- Keeps a rod seal in its pocket, centres a tube and acts as the upward stop in a seatpost's oil cartridge.
- Housing (datum: its upper face): a recess 16 mm across and 1.8 mm deep, above a 14 mm pocket that holds an 8 × 14 × 4 lip seal.
- An 8 mm rod slides through the middle, guided elsewhere; it must not be touched.
- A tube, 14 mm outside with a 12.6 mm mouth, stands over the recess, its foot level with the datum face, and has to be centred.
- Inside that tube, a soft sleeve that grips the rod, 10.2 mm across, presses down on this part: 100 N normally, up to 1.3 kN when trapped oil warms.
- Cartridge pressure must reach the lip seal. Oil, -20 to 70 °C.
- 20,000 a year.

One turned ring can do all three jobs. Its flange fills the 1.8 mm recess, so it ends flush and the tube stands square across it. At 16.06 mm it is a light press fit and needs no screw or clip. The worst 1.3 kN pushes it down onto the ledge round the pocket. The flange's lead-in leaves it bearing from 14 to 15.7 mm, 40 mm² in all, so the ledge sees only 33 MPa and 6061-T6 is enough.

A spigot 12.5 mm across rises 2 mm into the tube's mouth, with 0.1 mm of play, to centre it. Its flat top is the stop for the soft sleeve.

The 8.5 mm bore clears the rod by 0.25 mm all round and lets oil pressure through to spread the seal's lips whenever the sleeve is off the spigot. It still covers most of the seal's width, so the seal can't climb out.

With the bore alone, the ring would cut the seal off from the cartridge at full extension: 100 N press the sleeve over the bore at 4 MPa, against 2 MPa in the oil. So a 1 mm hole is drilled across the spigot, through both walls, 1 mm above the flange, and oil gets in through the play round the spigot. The hole is deburred in the bore, to keep burrs off the rod and the seal.

CAD program (CadQuery, mm):

```python
"""Seal retainer. Its axis is x, with up toward +x. The flange's underside is at x = 0, the housing's upper face at x = 1.8."""

import cadquery as cq

INNER_MOUTH = 12.6
RETAINER_D = 16
RETAINER_T = 1.8
RETAINER_SPIGOT = 2
ROD_D = 8
OIL_HOLE_D = 1  # across the spigot, feeds the rod seal while the sleeve covers the bore
OIL_HOLE_X = RETAINER_T + 1

RETAINER_L = RETAINER_T + RETAINER_SPIGOT  # the spigot centres the tube and stops the soft sleeve

result = (
    cq.Workplane("XY")
    .moveTo(0, (ROD_D + 0.5) / 2)
    .lineTo(0, (RETAINER_D - 0.3) / 2)
    .lineTo(0.3, (RETAINER_D + 0.06) / 2)
    .lineTo(RETAINER_T, (RETAINER_D + 0.06) / 2)
    .lineTo(RETAINER_T, (INNER_MOUTH - 0.1) / 2)
    .lineTo(RETAINER_L, (INNER_MOUTH - 0.1) / 2)
    .lineTo(RETAINER_L, (ROD_D + 0.5) / 2)
    .close()
    .revolve(360, (0, 0, 0), (1, 0, 0))
    .cut(cq.Workplane("XY").center(OIL_HOLE_X, 0).circle(OIL_HOLE_D / 2).extrude(RETAINER_D / 2, both=True))
)
```
